- One half of the round housing that covers the shoulder of a small force-feedback arm, so that fingers stay out of its ropes.
- Datum: the ball's centre; x toward the hand, z up, y out from the middle plane.
- Inside: an upright plate, 6 mm thick, in the middle plane, with 4.6 mm holes at x ±42, z 32 and screw holes at x ±38, z 41. 2.9 mm screws come through from the far side and reach 7 mm past the plate.
- A motor bracket's corner reaches 47 mm out from the upright axis at z 30, and a balance spring 48 mm at z 33. The bracket stands behind the upright axis, with its underside at z 23.
- A rope drum, 33.8 mm in radius, turns about the link's axis, between 32.5 and 38.5 mm out from the middle plane.
- The arm's link swings from 2° above level to 102° below it. With it turns a curved shroud, 55.5 mm in radius and 61 mm wide across the middle plane, from 24° above the link to 100° below it.
- Above z 38: a fixed cover, 51 mm in radius inside.
- An oval plug, 38 x 18 mm, is stuck into the side.
- 60 a year.

The shroud turns inside the ball, so the inner radius is 56.5 mm, 1 mm more than the shroud's. With a 2 mm wall the outside radius is 58.5 mm. Toward the top the ball draws in to a collar of about 51 mm. Inside, that is 49 mm, which still clears the motor bracket by 2 mm and the balance spring by just under 1 mm, and it ends 1 mm below the fixed cover.

An undercut ball with ears and pins is easy to sinter in PA12, and 60 a year don't justify a mould with slides.

Half of the link's slot is cut from this shell. It is 31.5 mm wide from the middle plane, 1 mm more than the shroud, and runs from z 25 in front to past straight down.

The ball alone wouldn't keep fingers out of the ropes. The shroud ends 24° above the link, so with the link straight down the slot is open from z 25 to z -51, and behind its edge a gap of 13 mm would lead to the rope drum. With the link level, the slot is open for 28 mm at its lower end too. So a 2 mm wall stands just outside the slot's edge, 32 mm from the middle plane and 1.5 mm from the shroud. It reaches from the ball inward to 35 mm from the link's axis, 1.2 mm clear of the drum. In front, the wall runs on 10 mm past the slot's upper end, to z 35. Behind, it runs on past the lower end up to z 20, 3 mm under the motor bracket, so that no finger gets round its end.

Behind the slot's other edge turns a second rope drum of the same size. The designer of the other half is asked for a like wall, 2 mm thick and down to 35 mm from the axis, but only up to z 18 at both ends, since the motor bracket on that side stands in front.

Two 4 mm pins locate the shell on the plate. Two ears, 8 mm thick, rise inside the fixed cover and take the screws' threads, so no screw shows on the ball.

The part in CadQuery (millimetres):

```python
"""Link side ball shell. It lies on the side of -y, so the brief's way out is -y here."""

import math
import cadquery as cq

FRONT = (0, -1, 0)
PILOT = {2.2: 1.7, 2.9: 2.3}  # pilot holes of tapping screws


def sin(degrees):
    return math.sin(math.radians(degrees))


def cos(degrees):
    return math.cos(math.radians(degrees))


SHOULDER = 15
RANGES = {"turret": (-55, 55), "shoulder": (-15, 85), "elbow": (-10, 90), "roll": (-145, 145), "pitch": (-140, 0), "twist": (-150, 150)}
OVERRUN = 2  # a driven axis meets its stop this far past its range
BALL_R, BALL_T, COLLAR_R, COLLAR_TOP, SLOT_HALF, SLOT_TOP = 58.5, 2, 51, 37, 31.5, 25
PLUG = (38, 18)
PLUG_LOW = 49
SHELL_PINS = [(-42, 32), (42, 32)]
SHELL_SCREWS = [(-38, 41), (38, 41)]
SPINE = 3
WALL_Y, WALL_R = (32, 34), 35  # the wall beside the slot keeps fingers off the rope drum, which turns inside this radius
WALL_SIDE = [(-60, -60), (60, -60), (60, 35), (20, 35), (20, 20), (-60, 20)]  # x and z; behind, it ends under the motor bracket, and in front it leaves the balance spring room when the shell is pushed on


def across(points, start, end):
    """An outline in x and z, extruded between two distances towards -y."""
    return cq.Workplane("XZ", origin=(0, -start, 0)).polyline(points).close().extrude(end - start)


def pins(places, diameter, start, end):
    """Cylinders along y, placed in x and z, between two distances towards -y."""
    return cq.Workplane("XZ", origin=(0, -start, 0)).pushPoints(places).circle(diameter / 2).extrude(end - start)


def ball_form(inset):
    radius, neck = BALL_R - inset, COLLAR_R - inset
    return (
        cq.Workplane("XZ")
        .moveTo(0, -radius)
        .threePointArc((radius * cos(-33.5), radius * sin(-33.5)), (radius * cos(23), radius * sin(23)))
        .spline([(neck, 33), (neck + 1, COLLAR_TOP)], tangents=[(-sin(23), cos(23)), (0.5, 1)], includeCurrent=True)
        .lineTo(0, COLLAR_TOP)
        .close()
        .revolve(360, (0, 0, 0), (0, 1, 0))
    )


def ball_shell(ear_t, screw_hole):
    """Half of the ball, drawn on the side of -y; two pins locate it on the spine, the upright plate in the middle."""
    wall = across(WALL_SIDE, *WALL_Y).cut(pins([(0, 0)], 2 * WALL_R, *WALL_Y))
    room = (  # what is cut from the room stays in the shell
        ball_form(BALL_T)
        .cut(wall)
        .cut(pins(SHELL_PINS, 8, SPINE, BALL_R))
        .cut(pins(SHELL_PINS, 4, 0.4, SPINE))
    )
    half = cq.Workplane("XZ", origin=(0, -0.1, 0)).rect(200, 200).extrude(100)
    shell = ball_form(0).cut(room).intersect(half)

    slot = (
        cq.Sketch()
        .polygon([(-SLOT_HALF, -70), (SLOT_HALF, -70), (SLOT_HALF, SLOT_TOP), (-SLOT_HALF, SLOT_TOP), (-SLOT_HALF, -70)])
        .vertices(">Y")
        .fillet(8)
    )
    lowest = SHOULDER + RANGES["shoulder"][1] + OVERRUN
    down = cq.Plane((0, 0, 0), FRONT, (cos(lowest), 0, -sin(lowest)))
    shell = shell.cut(cq.Workplane("YZ").placeSketch(slot).extrude(70))
    shell = shell.cut(cq.Workplane(down).placeSketch(slot).extrude(70))

    recess = (
        cq.Workplane("XZ", origin=(0, -PLUG_LOW, 0))
        .ellipse((PLUG[0] + 0.4) / 2, (PLUG[1] + 0.4) / 2)
        .extrude(BALL_R + 1 - PLUG_LOW)
        .cut(cq.Workplane("XY").sphere(BALL_R - 0.8))
    )
    shell = shell.cut(recess)

    for (x0, z0), (x1, z1) in zip(SHELL_PINS, SHELL_SCREWS):  # the ears, inside the base's cover
        shell = shell.union(across([(x0 - 3.5, z0), (x0 + 3.5, z0), (x1 + 3.5, z1), (x1 - 3.5, z1)], SPINE, SPINE + ear_t))
    shell = shell.union(pins(SHELL_SCREWS, 7, SPINE, SPINE + ear_t))
    return shell.cut(pins(SHELL_SCREWS, screw_hole, SPINE, SPINE + ear_t))


result = ball_shell(8, PILOT[2.9])
```
